On top of a crystal puller a winch turns with the seed at up to 20 rpm, and its gearbox makes one side of the turning plate heavier. The surplus is estimated at 11 to 15 kg m, depending on where the bought gearbox has its centre of mass. Square to it, the drum, its case and the sheave tower stand 100 to 110 mm off the axis and add about 15 kg m. This piece stands on the plate's light side, over a 17.5 mm hole in 25 mm of aluminium, 335 mm from the rotation axis along the line of the gearbox's surplus and 50 mm beside that line, away from the drum. Around the hole 75 mm is free on all sides, up to the plate's edges and a bearing cover; upward there is ample room. It is fitted by hoist, and 300 are needed a year.

The room fixes the width and the mass fixes the height. A steel bar of 125 mm diameter keeps 12 mm clear all round. At 460 mm high it weighs π/4 × 0.125² × 0.46 × 7,850 = 44 kg, and 44 × 0.335 gives 14.7 kg m. I size it near the upper end of the estimate, since for a smaller surplus the hole can be set nearer to the axis, but not farther out, where the plate ends.

That balances the gearbox, but not the drum's side. There, about 100 kg at 110 mm, the tower's 31 kg at 100 mm and the plate's 21 kg at 66 mm make 15.5 kg m, of which the gearbox and its motor take back about 1. At 50 mm beside the line the bar takes off only 44 × 0.05 = 2.2 kg m, and about 12 kg m stay. So I ask the plate's designer to move the hole from 50 to 320 mm beside the line before the head is built. There the same bar gives 44 × 0.32 = 14.1 kg m. The plate must reach 395 mm out there instead of 125, but only in a tongue 150 mm wide: its 2.7 kg at 260 mm add 0.7 kg m, where a whole edge moved out would add about 4. Bar and tongue then make 14.8 kg m against about 14.5. As the head turns, the tongue's corner reaches √(410² + 395²) = 569 mm from the axis, and the cable conduit beside the head begins at 624. Facing the bar shorter would then take from both sides. So the gearbox's centre of mass must be found on a scale before the plate is cut, and the hole and its tongue set by it: for a surplus of 11 kg m, 11 / 46.7 = 0.24 m along the line instead of 0.335, and for 15 kg m 15 / 46.7 = 0.32 m. The model below holds only the bar, which the move leaves as it is.

C45 bar needs only facing, a 6 mm chamfer at the top and a thread in each end, then zinc plating. The lower thread is M16, for one screw from under the plate. Over the moved hole the bar stands at most √(0.335² + 0.32²) = 0.463 m from the rotation axis. At 20 rpm the sideways pull is then 44 × 0.463 × 2.09² = 89 N, so one screw is plenty. The upper thread is M12 and takes an eye bolt, because 44 kg is too much to place by hand.

CAD program (CadQuery, mm):

```python
"""Balance weight."""

import cadquery as cq

PITCH = {4: 0.7, 5: 0.8, 6: 1, 8: 1.25, 10: 1.5, 12: 1.75, 16: 2, 20: 2.5, 24: 3}
EYE_THREAD = (12, 21)  # for a DIN 580 eye bolt
BALANCE_D = 125
BALANCE_H = 460


def tap(body, face, size, depth):
    """Blind threads, drilled three pitches deeper."""
    pitch = PITCH[size]
    body = body.faces(face).workplane(origin=(0, 0, 0)).hole(size, depth)
    return body.faces(face).workplane(origin=(0, 0, 0)).hole(round(size - pitch, 1), depth + 3 * pitch)


piece = cq.Workplane("XY").circle(BALANCE_D / 2).extrude(BALANCE_H).faces(">Z").edges().chamfer(6)
piece = tap(piece, "<Z", 16, 40)
piece = tap(piece, ">Z", *EYE_THREAD)

result = piece
```
